This part carries a 2U cable channel on the front of a 19-inch rack. Datum: the centre of its front face.

- Rack: EIA-310 panel, 482.6 × 88.1 mm; holes on 465.1 × 76.2 mm centres for #12-24 or M6. Nothing behind the posts.
- Ten plastic finger modules push on from the front, five above and five below, filling 440 mm. Their grooves are 2.2 mm wide, with ribs narrowing them to 2.0 mm. The groove's outer wall is 39.55 mm from the centre line, its floor 23 mm forward.
- Each finger has a catch on the groove's inner wall, 10 wide × 4 long, entering 0.8 mm. Its square holding face is 10.5 mm forward. Catches sit every 44 mm, the first 22 mm either side of centre.
- Cord bundles of 25 mm pass to the rear at left, middle and right.
- Load: 22 N up or down on each of two neighbouring fingers, 100.5 mm forward.
- Indoor use; 20,000 a year.

The grooves ask for a forward edge 2 mm thick above and below, and the rack for a flat panel. One bent sheet gives both: 2 mm DC01 steel, pierced and blanked in a die, then flanged on a brake. Powder coat brings the flange to 2.14 mm, so the ribs grip it.

The flanges end 22 mm forward, 1 mm short of the groove's floor. Each catch has a hole of 11.4 × 4.6 mm, 4.7 mm clear of the bend so that it keeps its shape. Beside a hole, 22 N at 92 mm bends a strip 32.6 mm wide to about 93 MPa; the steel yields at about 140 MPa.

Notches 3 mm wide part the flanges from the ears and reach 1 mm past the start of the bend, so the corner doesn't tear. Three round-ended openings, 132 × 29 mm, pass the bundles. The ears have 12 × 7 mm slots, which take either screw.

The model, in CadQuery:

```python
"""Back panel."""

import cadquery as cq

WIDTH, HEIGHT = 482.6, 88.1  # EIA-310, 2U
SLOT_X, SLOT_Z = 465.1, 76.2  # EIA-310 hole centres
SLOT_L, SLOT_W = 12, 7  # for #12-24 or M6 rack screws
PANEL_T, BEND_R = 2, 1.5  # thick enough that the pierced web does not twist under the cords
EAR_R = 3
RELIEF_W, RELIEF_D = 3, 9  # reaches past the bend
OPENINGS, OPENING_PITCH, OPENING_L, OPENING_W = 3, 152, 132, 29
CORNER_R, PUNCH_R = 1.5, 1  # free corners and small corners of stamped outlines
PLAY, END_PLAY = 0.2, 0.3  # to bare steel: beside a sheet, and at each end of a snap
PITCH = 44
MODULES = 5
SKIN = 4.5
ROOT_Y = -27
ROOT_T, SEAT_R = 4, 1  # the finger module's wall in front of its groove, and the radius in the groove's outer corner
CATCH_Y = -10.5
CATCH_W = 10
CATCH_L = 4
ROW_L = 2 * MODULES * PITCH
SEAT_Y = ROOT_Y + ROOT_T  # the groove's floor
FLANGE_Y = SEAT_Y + SEAT_R
FLANGE_Z = HEIGHT / 2 - SKIN  # outer face, from the middle of the panel
WEB_Z = FLANGE_Z - BEND_R - PANEL_T  # where the bends begin
CATCH_HOLE = (CATCH_W + 2 * PLAY + PUNCH_R, CATCH_L + 2 * END_PLAY)
CATCH_HOLE_Y = CATCH_Y - END_PLAY + CATCH_HOLE[1] / 2

# channel: the web and both flanges
inside = (
    cq.Workplane("XY", origin=(0, FLANGE_Y, 0))
    .box(ROW_L, -FLANGE_Y, 2 * (FLANGE_Z - PANEL_T), centered=(True, False, True))
    .edges("|X and >Y")
    .fillet(BEND_R)
)
channel = (
    cq.Workplane("XY", origin=(0, FLANGE_Y, 0))
    .box(ROW_L, PANEL_T - FLANGE_Y, 2 * FLANGE_Z, centered=(True, False, True))
    .edges("|X and >Y")
    .fillet(BEND_R + PANEL_T)
    .cut(inside)
    .edges("|Z and <Y")
    .fillet(CORNER_R)
)

# ears, with a bend relief beside each flange
relief_x = ROW_L / 2 + RELIEF_W
relief_z = HEIGHT / 2 - RELIEF_D
ears = (
    cq.Workplane("XZ")
    .lineTo(0, WEB_Z)
    .lineTo(ROW_L / 2, WEB_Z)
    .radiusArc((ROW_L / 2 + PUNCH_R, relief_z), -PUNCH_R)
    .lineTo(relief_x - PUNCH_R, relief_z)
    .radiusArc((relief_x, relief_z + PUNCH_R), -PUNCH_R)
    .lineTo(relief_x, HEIGHT / 2 - PUNCH_R)
    .radiusArc((relief_x + PUNCH_R, HEIGHT / 2), PUNCH_R)
    .lineTo(WIDTH / 2 - EAR_R, HEIGHT / 2)
    .radiusArc((WIDTH / 2, HEIGHT / 2 - EAR_R), EAR_R)
    .lineTo(WIDTH / 2, 0)
    .close()
    .extrude(-PANEL_T)
    .mirror("XY", union=True)
    .mirror("YZ", union=True)
)

# rack slots and cable openings
slots = (
    cq.Workplane("XZ")
    .rarray(SLOT_X, SLOT_Z, 2, 2)
    .slot2D(SLOT_L, SLOT_W)
    .extrude(-PANEL_T)
)
openings = (
    cq.Workplane("XZ")
    .rarray(OPENING_PITCH, 1, OPENINGS, 1)
    .slot2D(OPENING_L, OPENING_W)
    .extrude(-PANEL_T)
)

# a hole in the flange for each finger's catch
catch_holes = (
    cq.Workplane("XY", origin=(0, CATCH_HOLE_Y, 0))
    .rarray(PITCH, 1, 2 * MODULES, 1)
    .box(*CATCH_HOLE, HEIGHT)
    .edges("|Z")
    .fillet(PUNCH_R)
)

result = channel.union(ears).cut(slots).cut(openings).cut(catch_holes)
```
